A vacuum gauge needs a plate, 3,000 a year, that closes the open end of its cover and ties cover and inner can to a hot oven. Measured from the plate's outer face and axis, a 15 mm inlet shank passes through the centre; three 9 mm pillars stand inside on a 12.5 mm radius at 0, 120 and 240°, each held by an M3 countersunk screw from outside, with a 5.5 mm head; the cover, bore 76 mm, is screwed on at 5.2 mm height at those angles, and the can, bore 68 mm, at 7.3 mm height at 60, 180 and 300°, both into rivet bushes with 4.2 mm spigots. The plate runs at about 60 °C and sees 50 N along the axis and 100 N sideways at 89.5 mm height, shared with a sliding support near 63 mm.

Six screw points at two radii can all come from one sheet. I cut 1.21 mm stainless 304 by laser, bend up six tabs at an inner radius of one thickness, and drill the holes afterwards so that bending does not shift them.

The outer tabs' faces lie at 37.8 mm and the inner ones' at 33.75 mm. Each widens to 7.5 mm round its bush, so its edges reach 37.99 and 33.96 mm and bear in bores of 38 and 34 mm radius. Bending alone cannot hold the 0.01 and 0.04 mm left there: a tab bent too far out would keep the cover or can from going on. So the tabs are set by hand in ring gauges after bending, before their holes are drilled.

The inner tabs rise from within the 71 mm disc. Slits 0.6 mm wide run back to 30.8 mm radius, just behind the start of the bend, so the disc does not tear.

The central hole is 16 mm, 0.5 mm clear of the shank. Countersinks for flush heads would leave almost no land in the sheet, so I stop at 5.1 mm. That leaves 0.36 mm of land, and the heads stand 0.35 mm proud.

The model, in CadQuery:

```python
"""Base plate."""

from math import cos, radians, sin
import cadquery as cq

RIM_SCREW_Z = 5.2
M3_CLEAR = 3.4
SHEET, PLATE_D, PLATE_HOLE, PLATE_SCREW_R = 1.21, 71, 16, 12.5
PLATE_CSK = 5.1  # leaves a land in the sheet, so the heads stand a little proud
OUTER_TAB_W, OUTER_TAB_R, OUTER_TABS = 6, 37.8, (0, 120, 240)
INNER_TAB_W, INNER_TAB_R, INNER_TABS = 5, 33.75, (60, 180, 300)
SLIT, SLIT_ROOT = 0.6, 30.8
CAN_SCREW_Z, PADDLE_W, PADDLE_BELOW, PADDLE_ABOVE = 7.3, 7.5, 2.7, 3.4  # a tab widens round its screw
BUSH_HOLE = 4.2
BUSH_FLARE = 4.8
TABS = [(OUTER_TABS, OUTER_TAB_R, OUTER_TAB_W, RIM_SCREW_Z), (INNER_TABS, INNER_TAB_R, INNER_TAB_W, CAN_SCREW_Z)]


def polar(r, angle, centre=(0, 0)):
    return centre[0] + r * cos(radians(angle)), centre[1] + r * sin(radians(angle))


PLATE_SCREWS = [polar(PLATE_SCREW_R, a) for a in OUTER_TABS]


def flange(reach, width, height, t):
    """A tab from the slit root, bent up at a radius of one thickness; its outer face lies at x = reach."""
    centre = (reach - 2 * t, 2 * t)
    return (
        cq.Workplane("XZ")
        .moveTo(SLIT_ROOT, 0)
        .lineTo(centre[0], 0)
        .threePointArc(polar(2 * t, -45, centre), (reach, 2 * t))
        .lineTo(reach, height)
        .lineTo(reach - t, height)
        .lineTo(reach - t, 2 * t)
        .threePointArc(polar(t, -45, centre), (centre[0], t))
        .lineTo(SLIT_ROOT, t)
        .close()
        .extrude(width / 2, both=True)
    )


# The disc, notched where the inner tabs stand
plate = (
    cq.Workplane("XY")
    .circle(PLATE_D / 2)
    .circle(PLATE_HOLE / 2)
    .extrude(SHEET)
    .polarArray(PLATE_D / 2, INNER_TABS[0], 360, 3)
    .rect(PLATE_D - 2 * SLIT_ROOT, INNER_TAB_W + 2 * SLIT)
    .cutThruAll()
)

for angles, reach, width, z in TABS:
    paddle = cq.Workplane("XY", origin=(reach - SHEET, 0, z - PADDLE_BELOW)).box(
        SHEET, PADDLE_W, PADDLE_BELOW + PADDLE_ABOVE, centered=(False, True, False)
    )
    tab = (
        flange(reach, width, z, SHEET)
        .union(paddle)
        .copyWorkplane(cq.Workplane("YZ", origin=(reach, 0, z)))
        .pushPoints([(0, 0)])
        .cskHole(BUSH_HOLE, BUSH_FLARE, 90, depth=2 * SHEET)
    )
    for a in angles:
        plate = plate.union(tab.rotate((0, 0, 0), (0, 0, 1), a))

# The plate screws are countersunk from below
underside = cq.Workplane(cq.Plane(origin=(0, 0, 0), xDir=(1, 0, 0), normal=(0, 0, -1)))
result = (
    plate.copyWorkplane(underside)
    .pushPoints([(x, -y) for x, y in PLATE_SCREWS])
    .cskHole(M3_CLEAR, PLATE_CSK, 90, depth=2 * SHEET)
)
```
